Background: a robot's touch display sits on a bracket at the front of its mast and is seen from all sides. This housing encloses it. Datum: the middle of the glass's front face; depth runs backwards, y up the screen.

- Display: glass 253.6 x 165.6 x 2 mm, corners 12.8 mm; body 228 x 143 mm to a depth of 6.5; electronics 90 x 56 mm to a depth of 10. Four M3 threads in its back, at x = ±100, y = ±62, depth 6.5.
- Bracket: flat face at depth 22, parallel to the glass, 64 mm wide, from y = -38 to 22. M4 threads at x = ±9, y = -28 and 11. A cable comes through at y = -8.6.
- The glass's edge must be protected and easy to wipe.
- The display must come out without taking the housing off its bracket.
- 1,500 a year, indoors.

The housing's own screws enter the bracket from the front, inside the housing, so the order decides the shape: the housing goes on the bracket first, and the display drops in from the front.

It is one ABS moulding with a back 2.5 to 3.5 mm thick. The front is 258 x 170 mm. A rebate 2 mm deep takes the glass flush with 0.2 mm of play a side and leaves a 2 mm rim round its edge. A ledge under the glass supports it.

The rim is 8 mm deep. From there the back slopes in to a flat of 120 x 96 mm at depth 22, which covers the bracket's face and looks slim from the side. Behind the electronics 9.5 mm remain for plugs.

Four bosses meet the display's threads. Each has a 2 mm floor with a 3.4 mm hole, and a 6.6 mm well open to the back, so the M3 screws are reached from outside and their heads are sunk. The flat has four 4.5 mm holes for the bracket and a 16 mm hole for the cable.

The part in CadQuery (millimetres):

```python
"""Screen shell."""

from math import cos, radians, sin, tan
import cadquery as cq

SIDES = (1, -1)
DRAFT = 1  # degrees
HEAD_WALL = 2.5
SCREEN_W, SCREEN_H, SCREEN_R, SCREEN_TILT, SCREEN_AT = 258, 170, 15, 18, (0, -415, 1233)
SCREEN_RIM, SCREEN_DEEP, SCREEN_BACK, GLASS_T, DISPLAY_BACK, DISPLAY_SCREWS = 8, 22, (120, 96), 2, 6.5, (200, 124)
NECK_SCREWS_FRONT = (9, (-28, 11))
NECK_LOOM_Z = 1218
CORNERS = [(s, t) for t in (-1, 1) for s in SIDES]


def grid(w, h):
    return [(s * w / 2, t * h / 2) for s, t in CORNERS]


CLEAR = {3: 3.4, 4: 4.5}
DISPLAY_TAPS = grid(*DISPLAY_SCREWS)


def pins(z, d, length, draft=DRAFT):
    """Bosses or core pins at the display screws: d across at their tips at z, growing toward their roots at the back."""
    pin = cq.Solid.makeCone(
        d / 2, d / 2 + length * tan(radians(draft)), length, cq.Vector(0, 0, z), cq.Vector(0, 0, -1)
    )
    return cq.Workplane("XY").pushPoints(DISPLAY_TAPS).eachpoint(lambda loc: pin.moved(loc))


def oblong(w, h, r):
    return cq.Sketch().rect(w, h).vertices().fillet(r)


def screen_body(inset):
    """The screen shell's outer body or, with an inset, its room."""
    w, h, rim = SCREEN_W - 2 * inset, SCREEN_H - 2 * inset, SCREEN_RIM - 0.8 * inset
    ledge = 4 * bool(inset)
    sections = [
        (0, w - ledge, h - ledge, SCREEN_R - inset),
        (-rim, w - ledge - 0.5, h - ledge - 0.5, SCREEN_R - inset - 0.25),
        (inset - SCREEN_DEEP, SCREEN_BACK[0] - inset / 2, SCREEN_BACK[1] - inset / 2, 12),
    ]
    return (
        cq.Workplane("XY")
        .placeSketch(*[oblong(a, b, r).moved(cq.Location(cq.Vector(0, 0, z))) for z, a, b, r in sections])
        .loft(ruled=True)
    )


GLASS = (SCREEN_W - 4.4, SCREEN_H - 4.4, SCREEN_R - 2.2)
# where the neck's loom meets the back of the screen, up the tilted back
SCREEN_LOOM = (NECK_LOOM_Z - SCREEN_AT[2] + SCREEN_DEEP * sin(radians(SCREEN_TILT))) / cos(radians(SCREEN_TILT))


def glass_rebate():
    return (
        cq.Workplane("XY", origin=(0, 0, -GLASS_T))
        .placeSketch(oblong(GLASS[0] + 0.4, GLASS[1] + 0.4, GLASS[2] + 0.2))
        .extrude(GLASS_T)
    )


def screen_wells():
    return pins(-DISPLAY_BACK - 2, 6.6, SCREEN_DEEP)


bosses = screen_body(HEAD_WALL / 2).intersect(pins(-DISPLAY_BACK, 10.4, SCREEN_DEEP))

part = (
    screen_body(0)
    .cut(screen_body(HEAD_WALL))
    .cut(glass_rebate())
    .union(bosses)
    .cut(screen_wells())
)

holes = (
    cq.Workplane("XY", origin=(0, 0, -SCREEN_DEEP - 1))
    .pushPoints([(s * NECK_SCREWS_FRONT[0], v) for s in SIDES for v in NECK_SCREWS_FRONT[1]])
    .circle(CLEAR[4] / 2)
    .extrude(SCREEN_DEEP)
    .pushPoints([(0, SCREEN_LOOM)])
    .circle(16 / 2)
    .extrude(SCREEN_DEEP)
    .pushPoints(DISPLAY_TAPS)
    .circle(CLEAR[3] / 2)
    .extrude(SCREEN_DEEP)
)

result = part.cut(holes)
```
